The battery bay of an indoor truck is open at the top, and the battery is hoisted out through it. One person must be able to take the lid off without tools.

From the side walls' top edges (height 0) and the front bulkhead's front face (length 0):
- The walls' outer faces are 770 mm apart. On the right, a door takes the wall's place from 35 to 331 mm back, and its top edge lies 1 mm lower.
- The bulkhead is 6.35 mm thick and rises to 45 mm. Its upper corners are cut back 15 x 15 mm.
- A plastic cowl starts 335 mm back.
- A cover ends 2 mm ahead of the bulkhead, 47 mm below height 0.
- A storage tray drops in from above, with a body of 98 x 226 mm, 9 mm corners, centred 265 mm back.
- People lean on the lid with 400 N; stiffeners are welded in underneath. Their legs reach 25 mm down between the walls, with 1 mm of play on each side, and the front stiffener lies 0.7 mm behind the bulkhead.
- 60 a year.

It has to be light and still cover the full width, so I fold it from 1.9 mm DC01 sheet. It weighs a little over 4 kg.

Each side goes up 31 mm from the wall's top edge, then slopes in at 45° for 16 mm to the flat top, 47 mm up. The slope follows the bulkhead's cut corners, and the flat rests on the bulkhead. The lower edges stand on the walls, and the right one bridges the door. The stiffeners' legs keep the lid from sliding sideways or forward, and the cowl stops it after 1 mm backward, so it needs no screws.

At the front a flange folds down 5 mm ahead of the bulkhead and hides its edge. It is 726 mm wide and stops short of the sloping sides, so the corners need no joined seam. The rear edge ends 1 mm before the cowl. The tray's opening is 99 x 227 mm, which leaves half a millimetre on each side.

CAD program (build123d, mm):

```python
"""Lid, drawn where it lies on the truck.

x runs back and z up: the bulkhead's front face is at x = 787, the walls' top edges are at z = 812, and y = 0 is midway between the walls.
"""

import math
from functools import cache
from build123d import *

T2 = 1.9
Z = Vector(0, 0, 1)
HALF = 385
WALL_TOP = 812
BAY_FRONT = 787
RED_REAR = BAY_FRONT - 2
LID_TOP, LID_EDGE, LID_REAR = 859, 16, 1121
LID_TRAY_AT, LID_TRAY = (1052, 0), (92, 220)


def both(half):
    """A whole outline from its half on the +x side."""
    return [*half, *[(-p[0], *p[1:]) for p in reversed(half)]]


def contour(points, closed=True):
    """Lines through (x, y) points; a point (x, y, r) is a corner rounded to r."""
    spots, corners = [Vector(*p[:2]) for p in points], []
    for k, (p, here) in enumerate(zip(points, spots)):
        if len(p) < 3:
            corners.append((here, None, here))
            continue
        back, ahead = (spots[k - 1] - here).normalized(), (spots[(k + 1) % len(spots)] - here).normalized()
        half = math.radians(back.get_angle(ahead)) / 2
        reach = p[2] / math.tan(half)
        corners.append((here + back * reach, here + (back + ahead).normalized() * (p[2] / math.sin(half) - p[2]), here + ahead * reach))
    edges = []
    for k, (start, middle, end) in enumerate(corners):
        if middle is not None:
            edges.append(Edge.make_three_point_arc(start, middle, end))
        following = corners[(k + 1) % len(corners)][0]
        if (closed or k + 1 < len(corners)) and (following - end).length > 1e-4:
            edges.append(Edge.make_line(end, following))
    return Wire(edges)


def outline(points):
    """The face inside a contour, looking up."""
    face = Face(contour(points))
    return face if face.normal_at().Z > 0 else -face


def beside(path, distance):
    """The path that runs at a distance to the left of an open path."""
    ways = [(Vector(*b[:2]) - Vector(*a[:2])).normalized() for a, b in zip(path, path[1:])]
    moved = []
    for p, before, after in zip(path, [ways[0], *ways], [*ways, ways[-1]]):
        spot = Vector(*p[:2]) + Z.cross(before + after) * (distance / (1 + before.dot(after)))
        moved.append((spot.X, spot.Y, *[r - math.copysign(1, before.cross(after).Z) * distance for r in p[2:]]))
    return moved


def strip(path, thickness):
    """The section of a bent sheet that lies to the left of the path."""
    return outline([*path, *reversed(beside(path, thickness))])


RED_BEND = 2 + T2


@cache
def make_lid():
    with BuildPart() as part:
        section = both([(HALF, WALL_TOP), (HALF, LID_TOP - LID_EDGE, RED_BEND), (HALF - LID_EDGE, LID_TOP, RED_BEND)])
        start, width = RED_REAR + 8, HALF - LID_EDGE - 6
        extrude(Plane.YZ.offset(start) * strip(section, T2), LID_REAR - start)
        extrude(Plane.XZ * strip([(start, LID_TOP), (RED_REAR - 3, LID_TOP, RED_BEND + 1), (RED_REAR - 3, WALL_TOP)], T2), width, both=True)
        with BuildSketch(Plane.XY.offset(LID_TOP)):
            with Locations(LID_TRAY_AT):
                RectangleRounded(LID_TRAY[0] + 7, LID_TRAY[1] + 7, 9)
        extrude(amount=-T2, mode=Mode.SUBTRACT)
    return part.part


result = make_lid()
```
